In front of the tallest tier of a carton dispenser hangs a flap that keeps stacked cartons in and lets the person filling it see the stock. It swings by hand on a 6 mm rod, up past upright, and rests there during loading.

Take the rod's axis as zero. The bank's side plates are 677 apart. Thumb nuts on the channels stand up to 7 in front of the axis. Two label rails, 36 high, lie against the flap's outer face, 12 in front, with 4 mm rivets along their middle at x = 0 and ±256, at heights of -57 and -307. Cartons leave underneath, their tops at -354, and need at least 10 of clearance. Each machine has two such tiers, which makes 240 flaps a year, for indoor use.

It has to be clear and survive daily slamming, so polycarbonate rather than acrylic. A 2 mm sheet is routed to shape, because a laser would char and yellow its edges, and bent hot over a simple form, with no mould.

The flap is 676 wide and runs 0.5 clear of each side plate. Its inner face lies 10 in front of the axis, 3 off the thumb nuts. Both ends are bent back into ears 20 deep, which carry 6.3 holes for the rod. I let the ears run the full height of 334 instead of ending them near the rod, because they then stiffen the thin sheet from top to bottom; across its width the label rails do that. The lower edge is at -325, flush with the lower label rail and 29 above the tallest leaving carton.

The six rivet holes are 4.5 for 4 mm rivets, so the plastic isn't stretched when they are set, and can creep a little against the metal rails as the temperature changes.

The part in CadQuery (millimetres):

```python
"""Top flap. Its ears run the whole way down, and stiffen it."""

import cadquery as cq

SHEET = 1.5
CLEAR = {3: 3.4, 4: 4.5, 5: 5.5, 6: 6.6}  # clearance holes of metric screws
BANK_W = 680
BANK_D = 142
BANK_IN = BANK_W / 2 - SHEET
TIER = 250
PITCH = 64
SHELVES = [960 + k * TIER for k in range(3)]
FLAP_T = 2
FLAP_ROD = 6
FLAP_HALF = BANK_IN - 0.5
FLAP_OFFSET = 12
TOP_PIVOT = (BANK_D - FLAP_OFFSET, 1862)
EAR_END = 9
RAIL_Z = 95
RAIL_H = 36
RAIL_RIVETS = (-4 * PITCH, 0, 4 * PITCH)


def flap_ears(along):
    """Two ears behind a flap that runs down the plane y = FLAP_OFFSET, round a rod on the x axis."""
    depth = FLAP_OFFSET + 8
    height = along + EAR_END
    base = cq.Workplane("XY", origin=(0, -8, -along))
    inside = (
        base.box(2 * (FLAP_HALF - FLAP_T), depth - FLAP_T, height, centered=(True, False, False))
        .edges("|Z and >Y")
        .fillet(FLAP_T)
    )
    rod = cq.Workplane("YZ").circle((FLAP_ROD + 0.3) / 2).extrude(FLAP_HALF + 6, both=True)
    return (
        base.box(2 * FLAP_HALF, depth, height, centered=(True, False, False))
        .edges("|Z and >Y")
        .fillet(2 * FLAP_T)
        .cut(inside)
        .cut(rod)
    )


TOP_RAILS = [SHELVES[2] + RAIL_Z + k * TIER - TOP_PIVOT[1] for k in (0, 1)]

rivets = (
    cq.Workplane("XZ", origin=(0, FLAP_OFFSET, 0))
    .pushPoints([(x, z) for x in RAIL_RIVETS for z in TOP_RAILS])
    .circle(CLEAR[4] / 2)
    .extrude(6, both=True)
)

flap = flap_ears(RAIL_H / 2 - TOP_RAILS[0]).cut(rivets)

result = flap
```
